- Closes the camera case of a drone's sensor module and carries the camera, which hangs below it, while an inertial unit's case stands on top.
- Datum: midway between two 2.5 mm dowels at x = ±16 that stand in the upper case and enter both instruments; y aft.
- Camera, 170 g: M2 screws from above at x = ±35, y = -14 and 17.
- Inertial unit: M2.5 screws from below at x = ±16, y = ±11, 6 long; they also cross the upper case's 1.3 floor.
- Camera case: 104 wide, from y = -31 to 30, corners of 6; M2 screws at x = ±48.5, y = -13 and 17.
- One cable passes at (0, -24) in a grommet for a 6 mm hole in a 1.5 panel.
- Hard landing: about 47 g, so 78 N from the camera. 400 a year.

Flat and full of holes, the lid is laser-cut from 6061 sheet, tumbled and anodised.

At 1.5 thick it suits the grommet. It also leaves the 6 mm screws 3.2 of thread in the inertial unit after lid and case floor. The camera's four screws share 78 N, about 20 N each.

Alignment is left to the dowels, which pass through the lid and seat in camera and inertial unit themselves. The lid only has to follow them. One hole is finished in a jig to 2.53 and places it. The other is a slot, 3.5 x 2.7, that stops it turning but accepts an error in spacing, so it can stay as the laser cuts it.

The screw holes have clearance, 2.4 for M2 and 2.9 for M2.5, so none of them fights the dowels. The outline matches the case and closes its rim all round.

CAD program (FreeCAD, mm):

```python
"""Camera lid.

The origin isn't the brief's datum: here the dowels lie at y = 13, so every y is 13 more than in the brief. Z points up, and the lid's top is at z = -92.
"""

import FreeCAD as App
import Part
from FreeCAD import Vector

CAMERA_LID_T = 1.5
IMU_V = -92
IMU_SCREWS = [(x, u) for x in (-16, 16) for u in (2, 24)]
MODULE_WAY = (0, -11)
GROMMET_HOLE = 6
CAMERA_X = 52
CAMERA_U = (-18, 43)
CAMERA_R = 6
CAMERA_SCREWS, SENSOR_SCREWS = [(x, u) for x in (-48.5, 48.5) for u in (0, 30)], [(x, u) for x in (-35, 35) for u in (-1, 30)]
DOWEL_D = 2.5
DOWEL_SLIP = 0.03
LID_SLOT = (3.5, 2.7)
SENSOR_DOWELS = [(-16, 13), (16, 13)]
CLEAR = {2: 2.4, 2.2: 2.4, 2.5: 2.9, 3: 3.4}


def drill(places, d, z, depth):
    return [Part.makeCylinder(d / 2, depth, Vector(x, y, z)) for x, y in places]


def slot(places, size, z, depth):
    length, width = size
    r = width / 2
    a = length / 2 - r
    slots = []
    for x, y in places:
        edges = [
            Part.LineSegment(Vector(x - a, y - r, z), Vector(x + a, y - r, z)),
            Part.Arc(Vector(x + a, y - r, z), Vector(x + a + r, y, z), Vector(x + a, y + r, z)),
            Part.LineSegment(Vector(x + a, y + r, z), Vector(x - a, y + r, z)),
            Part.Arc(Vector(x - a, y + r, z), Vector(x - a - r, y, z), Vector(x - a, y - r, z)),
        ]
        wire = Part.Wire([e.toShape() for e in edges])
        slots.append(Part.Face(wire).extrude(Vector(0, 0, depth)))
    return slots


CAMERA_TOP = IMU_V - CAMERA_LID_T

lid = Part.makeBox(2 * CAMERA_X, CAMERA_U[1] - CAMERA_U[0], CAMERA_LID_T, Vector(-CAMERA_X, CAMERA_U[0], CAMERA_TOP))
lid = lid.makeFillet(CAMERA_R, [e for e in lid.Edges if e.BoundBox.ZLength > CAMERA_LID_T / 2])

holes = drill(CAMERA_SCREWS + SENSOR_SCREWS, CLEAR[2], CAMERA_TOP, CAMERA_LID_T)
holes += drill(IMU_SCREWS, CLEAR[2.5], CAMERA_TOP, CAMERA_LID_T)
holes += drill(SENSOR_DOWELS[:1], DOWEL_D + DOWEL_SLIP, CAMERA_TOP, CAMERA_LID_T)
holes += slot(SENSOR_DOWELS[1:], LID_SLOT, CAMERA_TOP, CAMERA_LID_T)
holes += drill([MODULE_WAY], GROMMET_HOLE, CAMERA_TOP, CAMERA_LID_T)

result = lid.cut(holes)
Part.show(result)
```
